Lower half of the gearbox that drives and steers a small sweeping robot. Datum: output shaft's axis; z above the floor, mm.

- Output shaft: 3 mm, upright, greased, 160 rpm; its gear is 24.7 across from z 25.6, hollow below up to z 26.9.
- From below, the steered wheel block's 5.4 sleeve ends at z 25.2 and pushes up with 1.5 N. Its wheels reach z 22.
- Two gears turn on fixed 2x10 pins from z 23.8: 24.7 across at (-9.6,-11.5), 18.4 across at (-24.4,-14.1). Undersides z 25.6.
- Motor: can 20.1, flats 15.1, length 25; nose 6.15, tail 10. Axis z 30.5, leaving the second pin at 110 degrees from x; face 12.5 from it.
- Base posts: 5 mm, tops z 29.3, at (16.1,-19.2), (9.4,23.2), (-46.5,0.5).
- Cover on top, with a 15 mm offset idler at (0,15).
- Stall: 80 mN m.
- 200,000 yearly.

The shaft runs in the case itself, so acetal saves a bush. Splitting the box at the motor's axis, z 30.5, lets this half open straight and lay the motor in from above, with 0.1 mm a side round the can.

The floor lies between z 23 and 24.2, which leaves 1 mm over the wheels. Only under the motor does it drop lower, to z 21.65; the wheels' tops swing 16 mm from the shaft's axis, and that part stays 18 mm away. Space at the output is short, so the bearing rises into the hollow gear: a 3.2 mm bore, 1.6 mm long, above a 6 mm room for the sleeve. The ledge between them, at z 25.2, takes the 1.5 N of thrust.

The pins stand 1.7 mm deep in bosses, and the gears run on the bosses' tops with 0.1 mm below them. The wall keeps about 0.8 mm from the large gears' teeth.

Three ears reach out to the base posts. Each has a shallow 5.25 mm socket that finds its post before the screw goes in.

CAD program (FreeCAD, mm):

```python
"""Gear case. The output shaft's axis stands at x 0, y 52 here; z is above the floor."""

import FreeCAD as App
import Part
from FreeCAD import Vector
from math import acos, atan2, copysign, cos, degrees, dist, radians, sin, tan


def polar(centre, radius, angle):
    return (centre[0] + radius * cos(radians(angle)), centre[1] + radius * sin(radians(angle)))


WALL = 1.2
DRAFT = 1.0
PIN_D = 2.0
SHAFT_RUN_D = 3.2
PILOT_D = 1.8
CLEAR_D = 2.6
BOSS_D = 5.0
LEAD_IN = 0.3
TURRET_AT = (0, 52)
MOTOR_D = 20.1
MOTOR_FLATS = 15.1
MOTOR_L = 25
MOTOR_NOSE, MOTOR_TAIL = (6.15, 1.6), (10, 2.3)  # diameter and length
MOTOR_TAIL_D = MOTOR_TAIL[0]
MOTOR_PLAY = 0.1  # a side round the can in the gear case, and across the seats of its nose and tail
MODULE = 0.5
PINION = 12
WHEEL = 48
BELT_MODULE = 0.75
BELT_TEETH = 20
FACE_W = 2.5
CENTRES = MODULE * (PINION + WHEEL) / 2
REDUCTION_ANGLE, CROWN_ANGLE, MOTOR_ANGLE = 230, 190, 110
REDUCTION_AT = polar(TURRET_AT, CENTRES, REDUCTION_ANGLE)
CROWN_AT = polar(REDUCTION_AT, CENTRES, CROWN_ANGLE)
IDLER_AT = polar(TURRET_AT, BELT_MODULE * BELT_TEETH, 90)
MOTOR_OFFSET = 12.5  # from the crown gear's axis to the motor's face
CROWN_ROOM_R = 10.8  # the case's wall round the crown gear clears the pinion's heel with the motor's end float
CASE_Z = 23
FOOT_Z = 29.3
CASE_SPLIT = 30.5
GEAR_Z = 25.6
OUTPUT_WEB_Z = GEAR_Z + FACE_W - WALL  # the output gear is dished over the shaft's lower bearing
GEAR_PIN_Z = 23.8
CASE_FEET = [polar(TURRET_AT, 25, -50), polar(TURRET_AT, 25, 68), (-46.5, 52.5)]
COVER_SCREWS = [polar(TURRET_AT, 16.8, -32), polar(CROWN_AT, CROWN_ROOM_R + WALL + BOSS_D / 2, 215), polar(polar(CROWN_AT, 31, MOTOR_ANGLE), 13.7, MOTOR_ANGLE - 90)]
SLEEVE_D = 5.4
SLEEVE_Z = (18.2, 25.2)


def discs(points, diameter, z0, z1):
    """Upright cylinders from z0 up to z1."""
    return [Part.makeCylinder(diameter / 2, z1 - z0, Vector(x, y, z0)) for x, y in points]


def wrap(circles):
    """The line that a band takes round circles (centre, radius), listed anticlockwise."""
    pairs = list(zip(circles, circles[1:] + circles[:1]))
    normals = [degrees(atan2(b[1] - a[1], b[0] - a[0]) - acos((r - s) / dist(a, b))) for (a, r), (b, s) in pairs]
    edges = []
    for ((a, r), (b, s)), arrive, leave in zip(pairs, normals[-1:] + normals, normals):
        start = Vector(*polar(a, r, arrive), 0)
        middle = Vector(*polar(a, r, arrive + (leave - arrive) % 360 / 2), 0)
        end = Vector(*polar(a, r, leave), 0)
        edges.append(Part.Arc(start, middle, end).toShape())
        edges.append(Part.LineSegment(end, Vector(*polar(b, s, leave), 0)).toShape())
    return Part.Wire(edges)


def drafted(plan, grow, z0, z1, draft=0):
    """A plan drawn out from z0 to z1; it narrows on the way by the draft."""
    inset = abs(z1 - z0) * tan(radians(draft))
    start = plan(grow).translated(Vector(0, 0, z0))
    end = plan(grow - inset).translated(Vector(0, 0, z1))
    return Part.makeLoft([start, end], True, True)


def bore(points, diameter, z0, z1):
    """Round holes from z0 to z1, with a lead-in at z0."""
    r, way = diameter / 2, copysign(1, z1 - z0)
    axis = Vector(0, 0, way)
    holes = []
    for x, y in points:
        lead = Part.makeCone(r + LEAD_IN, r, LEAD_IN, Vector(x, y, z0), axis)
        hole = Part.makeCylinder(r, abs(z1 - z0) - LEAD_IN, Vector(x, y, z0 + way * LEAD_IN), axis)
        holes.append(lead.fuse(hole))
    return holes


MOTOR_FRAME = App.Placement(Vector(*CROWN_AT, 0), App.Rotation(Vector(0, 0, 1), MOTOR_ANGLE))  # x runs from the crown gear along the motor


def case_plan(grow=0):
    wheel = MODULE * WHEEL / 2 + 1.2
    return wrap([(REDUCTION_AT, wheel + grow), (TURRET_AT, wheel + grow), (IDLER_AT, 3.5 + grow), (CROWN_AT, CROWN_ROOM_R + grow)])


def cradle_plan(grow=0):
    """The motor's rectangle; its corners are round where it grows and sharp where it shrinks."""
    shrink = min(grow, 0)
    x0, x1 = MOTOR_OFFSET - 0.15 - shrink, MOTOR_OFFSET + MOTOR_L + 0.15 + shrink
    y = MOTOR_D / 2 + MOTOR_PLAY + shrink
    corners = [MOTOR_FRAME.multVec(Vector(*p, 0)) for p in [(x0, -y), (x1, -y), (x1, y), (x0, y)]]
    if grow > 0:
        return wrap([((c.x, c.y), grow) for c in corners])
    return Part.makePolygon(corners + corners[:1])


def seat_bore(diameter, x0, x1):
    """A round seat along the motor's axis."""
    axis = MOTOR_FRAME.Rotation.multVec(Vector(1, 0, 0))
    return Part.makeCylinder(diameter / 2, x1 - x0, MOTOR_FRAME.multVec(Vector(x0, 0, CASE_SPLIT)), axis)


def ears(places, diameter, z0, z1, draft=0):
    """Lugs from those places into the gear case's wall; the pockets trim their inner ends."""
    body = Part.Compound([Part.Face(case_plan(WALL / 2)), Part.Face(cradle_plan(WALL / 2))])
    lugs = []
    for place in places:
        near = body.distToShape(Part.Vertex(place[0], place[1], 0))[1][0][0]
        inner = polar(place, dist(place, (near.x, near.y)) + 3, degrees(atan2(near.y - place[1], near.x - place[0])))
        lugs.append(drafted(lambda r: wrap([(place, r), (inner, r)]), diameter / 2, z0, z1, draft))
    return lugs


def make_gear_case():
    floor, seat = CASE_Z + WALL, GEAR_Z - 0.1
    flat = CASE_SPLIT - (MOTOR_FLATS / 2 + MOTOR_PLAY)
    foot = FOOT_Z - WALL

    # gussets
    gussets = []
    gusset_r = (BOSS_D + 1) / 2
    for (x, y), gusset in zip(CASE_FEET, ears(CASE_FEET, WALL, foot, CASE_Z, DRAFT)):
        end = Part.makeCone(gusset_r, gusset_r + (foot - CASE_Z) * tan(radians(DRAFT)), foot - CASE_Z, Vector(x, y, foot), Vector(0, 0, -1))
        gussets.append(gusset.cut(end))

    case = drafted(case_plan, WALL, CASE_SPLIT, CASE_Z, DRAFT)
    case = case.multiFuse(
        [drafted(cradle_plan, WALL, CASE_SPLIT, flat - WALL, DRAFT)]
        + ears(COVER_SCREWS, BOSS_D, CASE_SPLIT, CASE_Z, DRAFT)
        + ears(CASE_FEET, BOSS_D + 2.6, CASE_SPLIT, foot)
        + gussets
    ).removeSplitter()

    # the gears' room stops at the wall of the motor's cradle
    room = drafted(case_plan, 0, CASE_SPLIT, floor, DRAFT)
    room = room.cut(drafted(cradle_plan, WALL, CASE_SPLIT, floor, -DRAFT))
    case = case.cut(room)
    case = case.cut(drafted(cradle_plan, 0, CASE_SPLIT, flat, DRAFT))
    case = case.cut(seat_bore(MOTOR_NOSE[0] + MOTOR_PLAY, MOTOR_OFFSET - 3.5, MOTOR_OFFSET + 1))
    case = case.cut(seat_bore(MOTOR_TAIL_D + MOTOR_PLAY, MOTOR_OFFSET + MOTOR_L - 1, MOTOR_OFFSET + MOTOR_L + 3))

    case = case.multiFuse(
        discs([REDUCTION_AT, CROWN_AT], 4.6, floor, seat)
        + discs([TURRET_AT], SLEEVE_D + 0.6 + 2 * WALL, floor, OUTPUT_WEB_Z - 0.1)  # the shaft's lower bearing, with room under it for the turret's sleeve
    ).removeSplitter()

    holes = bore(CASE_FEET, BOSS_D + 0.25, foot, FOOT_Z)
    holes += discs(CASE_FEET, CLEAR_D, FOOT_Z, CASE_SPLIT)
    holes += bore([TURRET_AT], SLEEVE_D + 0.6, CASE_Z, SLEEVE_Z[1])
    holes += bore([TURRET_AT], SHAFT_RUN_D, OUTPUT_WEB_Z - 0.1, SLEEVE_Z[1])
    holes += bore([REDUCTION_AT, CROWN_AT], PIN_D + 0.05, seat, GEAR_PIN_Z)
    holes += bore(COVER_SCREWS, PILOT_D, CASE_SPLIT, CASE_Z)
    for hole in holes:
        case = case.cut(hole)
    return case.removeSplitter()


result = make_gear_case()
Part.show(result)
```
